- Job: carry the fixed bearings and the motor of the ball screw that moves a laser scriber's table.
- Lengths count from the face towards the table's slider, heights from the stage channel's floor.
- Channel: 48 mm wide between milled edges, ending at 68 mm. Its floor has four M5 clearance holes, in pairs 32 mm apart at 10 and 54 mm. Its cover lies at height 50 mm, and has two M4 clearance holes 38 mm apart at 15 mm. Screw axis: central, height 32 mm.
- Bearings: a pair, 26 mm outside, from 2 to 18 mm. Their cap has four M3 clearance holes, 35 x 22 mm. The set screw of their lock nut, at 27 mm, is tightened from above.
- Coupling: 25 mm diameter, from 37 to 69 mm. Its M3 clamp screws, 8 mm aside, at 42.5 and 63.5 mm, are tightened from above with the motor in place.
- Motor: face at 83 mm, 40 mm square, pilot 30 mm, four M4 screws on a 46 mm circle.
- Thrust: 181 N, peak 565 N, both ways, at 2,400 rpm.
- Indoors, silicon dust. 120 a year.

Bearings and motor must share one axis, so one block of 6061 holds both: a 26 mm H7 seat at one end and a 30 mm pilot at the other. At 120 a year a casting tool wouldn't pay, so it is milled, then anodised.

- The bearing seat ends at a 22 mm bore. That shoulder takes the thrust towards the motor: 565 N / (π/4 x (26² - 22²)) = 3.7 MPa.
- The coupling turns in a 28 mm bore, with 1.5 mm all round.
- A 34 x 31 mm window in the top reaches the lock nut's set screw and the first clamp screw. The second gets only a 6 mm key hole, which leaves the metal behind the motor otherwise closed.
- The block is 50 mm high under the cover but 53 mm at the motor. The upper motor threads are centred at 48.3 mm, so at 50 mm they would break out of the top.
- The body is 47.9 mm wide, so the channel's milled edges line it up with 0.1 mm of play. M5 threads in its sole take screws from below.

The model, in CadQuery:

```python
"""Y drive housing. Its sole, on the channel's floor, lies at z = 11."""

import math
import cadquery as cq

SIDES = (1, -1)
COUNTERBORE = {3: 6, 4: 8, 5: 10, 6: 11, 8: 15}
PITCH = {3: 0.5, 4: 0.7, 5: 0.8, 6: 1, 8: 1.25, 10: 1.5, 16: 2}
TAP_DRILL = {3: 2.5, 4: 3.3, 5: 4.2, 6: 5, 8: 6.8}
THREAD_DEPTH, RUN_OUT = {3: 7.5, 4: 10.5, 5: 10}, 3  # of blind threads; their holes go on for three pitches
LEAD_IN = 0.5  # chamfer at the mouth of a seat
STAGE_FLOOR, STAGE_WALL, STAGE_H, COVER_T = 11, 5, 64, 3
COVER_Z = STAGE_H - COVER_T
REGISTER_W = 1
REGISTER_PLAY = 0.1
SCREW_Z = 43
SHOULDER_X = -3
JOURNAL_L = 36
DRIVE_END_L = 15
FIXED_D = 26
FIXED_W = 8
COLLAR_L = 5
FIXED_X = SHOULDER_X + COLLAR_L
FIXED_SEAT, SHOULDER_D = FIXED_X + 2 * FIXED_W, 22
ROOM_X, WINDOW_X, WINDOW_L, WINDOW_R, PILOT_DEPTH = FIXED_SEAT + 4, 41, 34, 6.5, 4  # coupling room and motor seat
CAP_HOLES = (35, 22)
HOUSING_SCREWS = (10, 54)
BLOCK_SCREW_Y = 16
COVER_SCREW_X = 15
COVER_SCREW_Y = 19

width, body_end, motor_x = 60, 68, 83
bolts, screw, pilot = 46, 4, 30  # of the motor
mount_w, mount_h = 44, 64  # the drive housing's outer end: width, height
coupling_d, coupling_l, hub, clamp_screw = 25, 32, 11, 3  # diameter, length, hub, clamp screw

inner = width / 2 - STAGE_WALL
register = inner - REGISTER_W
block_w = 2 * register - REGISTER_PLAY
room = coupling_d + 3  # the bore in which the coupling turns
coupling_x = SHOULDER_X + JOURNAL_L + DRIVE_END_L - hub

# Mouth and diameter of the way to the clamp screw of the motor's hub.
key_mouth = (coupling_x + coupling_l - hub / 2, -(coupling_d / 2 - 4.5), COVER_Z)
key_d = COUNTERBORE[clamp_screw]


def grid(size):
    """The four corners of a rectangular pattern."""
    return [(a * size[0] / 2, b * size[1] / 2) for a in SIDES for b in SIDES]


def square_on(circle):
    """The sides of four holes at 45 degrees on a bolt circle."""
    return (circle * math.cos(math.radians(45)),) * 2


def blind_threads(body, face, points, d):
    """Threaded holes into a face whose workplane looks out of the body."""
    body = body.copyWorkplane(face).pushPoints(points).hole(d, THREAD_DEPTH[d])
    depth = THREAD_DEPTH[d] + RUN_OUT * PITCH[d]
    return body.copyWorkplane(face).pushPoints(points).hole(TAP_DRILL[d], depth)


housing = cq.Workplane("XY").box(body_end, block_w, COVER_Z - STAGE_FLOOR, centered=(False, True, False))
mount = cq.Workplane("XY", origin=(body_end, 0, 0)).box(
    motor_x - body_end, mount_w, mount_h - STAGE_FLOOR, centered=(False, True, False)
)
housing = housing.union(mount).translate((0, 0, STAGE_FLOOR))

# Bearing seat, shoulder, coupling room and motor seat, each seat with its lead-in
bore = (
    cq.Workplane("XZ", origin=(0, 0, SCREW_Z))
    .polyline(
        [
            (0, 0),
            (0, FIXED_D / 2 + LEAD_IN),
            (LEAD_IN, FIXED_D / 2),
            (FIXED_SEAT, FIXED_D / 2),
            (FIXED_SEAT, SHOULDER_D / 2),
            (ROOM_X, SHOULDER_D / 2),
            (ROOM_X, room / 2),
            (motor_x - PILOT_DEPTH, room / 2),
            (motor_x - PILOT_DEPTH, pilot / 2),
            (motor_x - LEAD_IN, pilot / 2),
            (motor_x, pilot / 2 + LEAD_IN),
            (motor_x, 0),
        ]
    )
    .close()
    .revolve(360, (0, 0, 0), (1, 0, 0))
)
window = (
    cq.Workplane("XY", origin=(WINDOW_X, 0, SCREW_Z))
    .rect(WINDOW_L, room + 3)
    .extrude(COVER_Z - SCREW_Z)
    .edges("|Z")
    .fillet(WINDOW_R)
)
key_way = cq.Workplane("XY", origin=key_mouth).circle(key_d / 2).extrude(SCREW_Z - COVER_Z)
housing = housing.cut(bore).cut(window).cut(key_way)

cap_face = cq.Workplane("ZY", origin=(0, 0, SCREW_Z))
motor_face = cq.Workplane("YZ", origin=(motor_x, 0, SCREW_Z))
floor_face = cq.Workplane("YX", origin=(0, 0, STAGE_FLOOR))
cover_face = cq.Workplane("XY", origin=(0, 0, COVER_Z))

housing = blind_threads(housing, cap_face, grid(CAP_HOLES[::-1]), 3)
housing = blind_threads(housing, motor_face, grid(square_on(bolts)), screw)
housing = blind_threads(housing, floor_face, [(s * BLOCK_SCREW_Y, x) for x in HOUSING_SCREWS for s in SIDES], 5)
housing = blind_threads(housing, cover_face, [(COVER_SCREW_X, s * COVER_SCREW_Y) for s in SIDES], 4)

result = housing
```
